If a ceiling vehicle's gripper fails on the way, two flaps must catch the wafer pod. Each hangs on an upright shaft beside a leg. Millimetres from the shaft's axis, flap closed: x toward the pod, y along the leg.

- Shaft: 28 mm flange, three M4 threads on an 18 mm circle; the flap goes under it.
- Pod: 10 kg, its shell from x 64 on, its middle at y 50, its floor 9 above the flange's underside.
- A 20 mm rubber buffer with an M6 stud, at x 52, y 58, limits the pod's sway.
- The flap opens by 90°, its tip toward +y. A fixed 6 mm pin at x 0, y 21 stops it both ways.
- Sensors at y 31.5 look for an M4 screw's head: closed at x −12, open at x 12.
- Room: 12 below the flange; radius 165 while swinging; 120 behind the axis when open.
- The opposite flap is a mirror image, but one piece should serve: 600 a year.

The flap must hold the pod without letting it tip, so it reaches past the pod's middle on both sides: from y −18 to 110, or 68 and 60 mm. At its tip, x 120, it lies 56 mm under the shell.

It is a flat plate of aluminium 6061-T6, 8 mm thick, milled with a large window that leaves rims about 18 mm wide. The slanting rim carries the buffer.

Half the pod is 49 N. At the tip's rim it bends the plate at the stop slot, which leaves two necks between the shaft and the tip, 14.8 and 13.8 mm wide. Even if the narrower, at x 0, took all the bending, that would be 49 × 111 = 5.4 N m, or 37 MPa. The alloy yields at about 276 MPa. That margin is for the blow after a fall of 9 mm, which is still to be tested.

The stop is an arc slot of 90° round the fixed pin, so one pin serves both ends. All holes and threads go right through. Turned over, the same plate becomes the opposite flap.

The model, in build123d:

```python
"""Drop guard arm. A flap that reaches under the pod on both sides of its middle. The opposite one is turned over. A fixed pin stops it at both ends of the arc. z = 0 is its lower face, and the flange's underside is at z = 8."""

import math
from build123d import *

def polar(radius, angle):
    return (radius * math.cos(math.radians(angle)), radius * math.sin(math.radians(angle)))


def circle(diameter, count, start=0):
    return [polar(diameter / 2, start + 360 * k / count) for k in range(count)]


CLEAR = {2.5: 2.9, 3: 3.4, 4: 4.5, 5: 5.5, 6: 6.6}
SENSOR_H = 7
POD_SHELL = 390
LEG_X = 228
LEG_T = 10
LEG_DOWEL = 6
DROP_BLOCK = (42, 56, 54)
DROP_X = LEG_X + LEG_T + DROP_BLOCK[0] / 2
DROP_ARM_L = 120
DROP_ARM_W = (-18, 110)
DROP_ARM_T = 8
DROP_ARM_SCREWS = circle(18, 3)
DROP_SWING = 90
DROP_STOP_R = 21
DROP_RIM = 18
SWAY_PAD_D = 20
SWAY_PLAY = 2
SWAY_PAD = (DROP_X - POD_SHELL / 2 - SWAY_PLAY - SWAY_PAD_D / 2, 58)  # on the arm; closed, it stands beside the pod's foot
DROP_SENSOR_X, DROP_SENSOR_Y = 12, (DROP_BLOCK[1] + SENSOR_H) / 2
DROP_FLAGS = [(DROP_SENSOR_Y, -DROP_SENSOR_X), (-DROP_SENSOR_X, DROP_SENSOR_Y)]  # screw heads: one sensor sees the arm open, the other closed
UP = (0, 0, 1)
FAR = (0, 1, 0)
RIGHT = (1, 0, 0)
CENTRE = [(0, 0)]
CUT = Mode.SUBTRACT


def outline(points):
    """A sketch through corners (x, y) or (x, y, radius)."""
    with BuildSketch() as sketch:
        Polygon(*[p[:2] for p in points], align=None)
        for x, y, *radius in points:
            if radius:
                fillet(sketch.vertices().sort_by_distance((x, y, 0))[0], radius[0])
    return sketch.sketch


def push(sketch, span, axis="Z", mode=Mode.ADD):
    """Extrudes a sketch over a span. Its coordinates are y, z along X; x, z along Y; x, y along Z."""
    start, end = sorted(span)
    plane, way = {"X": (Plane.YZ.offset(start), RIGHT), "Y": (Plane.XZ.offset(-start), FAR), "Z": (Plane.XY.offset(start), UP)}[axis]
    extrude(plane * sketch, end - start, dir=way, mode=mode)


def prism(points, span, axis="Z", mode=Mode.ADD):
    push(outline(points), span, axis, mode)


def rod(diameter, span, at=CENTRE, axis="Z", mode=Mode.ADD):
    with BuildSketch() as sketch:
        with Locations(*at):
            Circle(diameter / 2)
    push(sketch.sketch, span, axis, mode)


def holes(diameter, span, at=CENTRE, axis="Z"):
    rod(diameter, span, at, axis, CUT)


def stop_slot(pin, centre, radius, toward, swing, thickness):
    """An arc whose ends stop a pin so many degrees to each side."""
    with BuildSketch() as sketch:
        with BuildLine(mode=Mode.PRIVATE):
            arc = CenterArc(centre, radius, toward - swing, 2 * swing)
        SlotArc(arc, pin + 0.4)
    push(sketch.sketch, (0, thickness), mode=CUT)


through, (near, far), tip, heel = (0, DROP_ARM_T), DROP_ARM_W, DROP_ARM_L, 20
with BuildPart() as part:
    prism([(-heel, near, 14), (tip, near, 9), (tip, far, 9), (far - DROP_RIM, far, 9), (heel, heel + DROP_RIM, 12), (-heel, heel + DROP_RIM, 7)], through)
    prism([(42, 0, 6.5), (tip - DROP_RIM, 0, 6.5), (tip - DROP_RIM, 94, 6.5), (42, 34, 6.5)], through, mode=CUT)
    stop_slot(LEG_DOWEL, (0, 0), DROP_STOP_R, DROP_SWING / 2, DROP_SWING / 2, DROP_ARM_T)
    holes(CLEAR[4], through, DROP_ARM_SCREWS)
    holes(4, through, DROP_FLAGS)
    holes(6, through, [SWAY_PAD])

result = part.part
```
